Design the member that carries one side of a robot's equipment cage on two legs.

- Measure from mid-length, from the cage's underside and from the legs' outer faces.
- The cage has two cross rails with flat undersides. Each has a 5.5 mm hole at ±217.8 mm along, 10.8 mm inside the legs' outer faces.
- The legs are angles 25.4 mm wide, with outer end faces at ±261 mm. Their tops are 3.2 mm below the cage. Each has a 6.6 mm hole at ±248.3 mm, 12.7 mm below the cage.
- The bolts to the legs go in from outside.
- Cage and payload weigh up to 10 kg, so each of the four rail joints brings down 25 N.
- Used indoors; ten needed a year.

The cage's holes lie 30.5 mm inside the legs' holes, so something has to bridge the two. An angle does it with one wall flat under the cage and the other hanging down outside the legs. The 3.2 mm flat wall just fills the gap above the leg tops, so the weight rests on the legs and the bolts only hold the joint together.

The bending is small: 25 N x 30.5 mm = 0.76 N m, under 3 MPa in a 25.4 x 25.4 x 3.2 mm section. Strength doesn't settle the size; the gap and the hole lines do. It is sawn from 6063-T6 stock and drilled in a jig.

At 522 mm it ends flush with the legs, and in one length it also ties the front leg to the rear one. The flat has 5.5 mm holes for M5 at ±217.8 mm, 14 mm from the heel, which leaves a nut room inside the angle. The upright wall has 6.6 mm holes for M6 at ±248.3 mm. Two 5 mm holes in the flat are spare.

The part in build123d (millimetres):

```python
"""Bearer, drawn upside down.

x runs along it from mid-length, y inward from the upright wall's outer face, which lies 3.2 outside the legs' outer faces, and z down from the cage's underside.
The sizes and the table ANGLES, with their comments, also serve the robot's other angles; only the bearer is built here.
"""

from build123d import *

ANGLE, WALL = 25.4, 3.2  # stock angle, 1 x 1 x 1/8 inch
GAUGE = ANGLE / 2  # hole line, from the heel
SHORT_RAIL, CAGE_L = 304.8, 457.2  # 12 and 18 inch
LONG_RAIL = 452  # its ends pass the nuts of the cross rails
BASE_Z = 310
SIDE_X = SHORT_RAIL / 2 + WALL
END_Y = CAGE_L / 2 + 2 * WALL
CORNER = SIDE_X - GAUGE  # corner screws, from the middle of a face
SIDE_GAUGE = 19  # side screws stand further in, so that the screws of a corner miss each other
SIDE_SCREW_Y = END_Y - SIDE_GAUGE
FLAT_GAUGE = 14  # hole line that leaves a nut room inside the angle
FLAT_Y = END_Y - WALL - FLAT_GAUGE
CLEAR = {2.2: 2.7, 2.9: 3.4, 3: 3.4, 4: 4.5, 5: 5.5, 6: 6.6}  # clearance holes
CLINCH_HOLE = 6.4
SPARE_HOLE, RAIL_HOLE = 5, 7
DECK_SCREW_X = 76
FLOOR_SCREW = (SHORT_RAIL / 2 - FLAT_GAUGE, 150)
LEG_X, LEG_Y = 88, 261
SILL_Z = 84.9
LEG_L = BASE_Z - WALL - SILL_Z
SILL_X = LEG_X - WALL
SILL_FLAT_X = SILL_X - FLAT_GAUGE
BEARER_X = LEG_X + WALL
JOINT_Y = LEG_Y - GAUGE
LEG_SPARE_DOWN = 11
CROSS_Y, CROSS_L = 215, 162
SHELF_SCREWS_Y = (-219, -145)
LIP_L, LIP_SCREW_X = 111, 20
WHEEL_D = 198
AXLE_Y, AXLE_Z = 56, WHEEL_D / 2
AXLE_HOLE = 12.1
AXLE_SPACER_D = 7.1
MOUNT_SCREW = 56
ITX_AT = (29, -205)
ITX_HOLES = [(-10.16, 163.65), (-33.02, 6.17), (-165.1, 163.65), (-165.1, 6.17)]  # Mini-ITX pattern
ITX_SCREWS = [(ITX_AT[0] + x, ITX_AT[1] + y) for x, y in ITX_HOLES]
BRACKET_AT = (-35, 194)
BRACKET_FEET = (18, 28)
MOUSE_BOLT_X, MOUSE_BOLT_Z = 40, SILL_Z + WALL + 17
BOTH = (-1, 1)


def sill_holes(side):
    flat = [(side * AXLE_Y, FLAT_GAUGE, AXLE_SPACER_D), (side * (CROSS_Y - FLAT_GAUGE), FLAT_GAUGE, CLEAR[5])]
    web = [(side * y, GAUGE, CLEAR[5]) for y in (-JOINT_Y, *SHELF_SCREWS_Y, JOINT_Y)]
    web += [(side * (AXLE_Y + s * MOUNT_SCREW), AXLE_Z - SILL_Z, CLEAR[4]) for s in BOTH] + [(side * AXLE_Y, AXLE_Z - SILL_Z, AXLE_HOLE)]
    return 2 * (LEG_Y - WALL), flat, web


def leg_holes(up):
    top = LEG_L / 2
    return LEG_L, [(up * (top - LEG_SPARE_DOWN), GAUGE, SPARE_HOLE)], [(up * (top + WALL - GAUGE), GAUGE, CLEAR[6]), (up * (GAUGE - top), GAUGE, CLEAR[5])]


def pair(along, gauge, d):
    return [(s * along, gauge, d) for s in BOTH]


HEAD_ROOM = [(-y, x + SHORT_RAIL / 2, RAIL_HOLE) for x, y in ITX_SCREWS[2:]]  # for two screw heads under the floor
BRACKET_HOLES = [(BRACKET_AT[0], BRACKET_AT[1] + y) for y in BRACKET_FEET]
BRACKET_SEAT = [(-x, END_Y - WALL - y, CLEAR[3]) for x, y in BRACKET_HOLES]  # spare in the rear rail
ANGLES = {
    "post": (SHORT_RAIL, pair(CORNER, GAUGE, CLEAR[5]), pair(CORNER, SIDE_GAUGE, CLEAR[5])),
    "upper cross rail": (SHORT_RAIL, pair(DECK_SCREW_X, FLAT_GAUGE, CLEAR[4]), pair(CORNER, GAUGE, CLINCH_HOLE) + [(0, GAUGE, RAIL_HOLE)]),
    "lower cross rail": (SHORT_RAIL, pair(BEARER_X - FLAT_GAUGE, FLAT_GAUGE, CLEAR[5]) + BRACKET_SEAT, pair(CORNER, GAUGE, CLINCH_HOLE)),
    "upper long rail": (LONG_RAIL, [], pair(SIDE_SCREW_Y, GAUGE - WALL, CLINCH_HOLE)),
    "lower long rail": (LONG_RAIL, pair(FLOOR_SCREW[1], FLAT_GAUGE, CLEAR[4]) + HEAD_ROOM, pair(SIDE_SCREW_Y, GAUGE - WALL, CLINCH_HOLE)),
    "bearer": (2 * LEG_Y, pair(FLAT_Y, FLAT_GAUGE, CLEAR[5]) + pair(JOINT_Y, FLAT_GAUGE, SPARE_HOLE), pair(JOINT_Y, GAUGE, CLEAR[6])),
    "left leg": leg_holes(1),
    "right leg": leg_holes(-1),
    "left sill": sill_holes(-1),
    "right sill": sill_holes(1),
    "cross member": (CROSS_L, pair(SILL_FLAT_X, FLAT_GAUGE, CLEAR[5]), pair(MOUSE_BOLT_X, MOUSE_BOLT_Z - SILL_Z - WALL, 3)),
    "battery lip": (LIP_L, pair(LIP_SCREW_X, FLAT_GAUGE, CLEAR[4]), []),
}
name = "bearer"

length, flat, web = ANGLES[name]
with BuildPart() as part:
    with BuildSketch(Plane.YZ):
        Rectangle(ANGLE, WALL, align=Align.MIN)
        Rectangle(WALL, ANGLE, align=Align.MIN)
    extrude(amount=length / 2, both=True)
    for along, gauge, d in flat:
        with Locations((along, gauge, 0)):
            Hole(d / 2)
    for along, gauge, d in web:
        with Locations(Location((along, 0, gauge), (90, 0, 0))):
            Hole(d / 2)

result = part.part
```
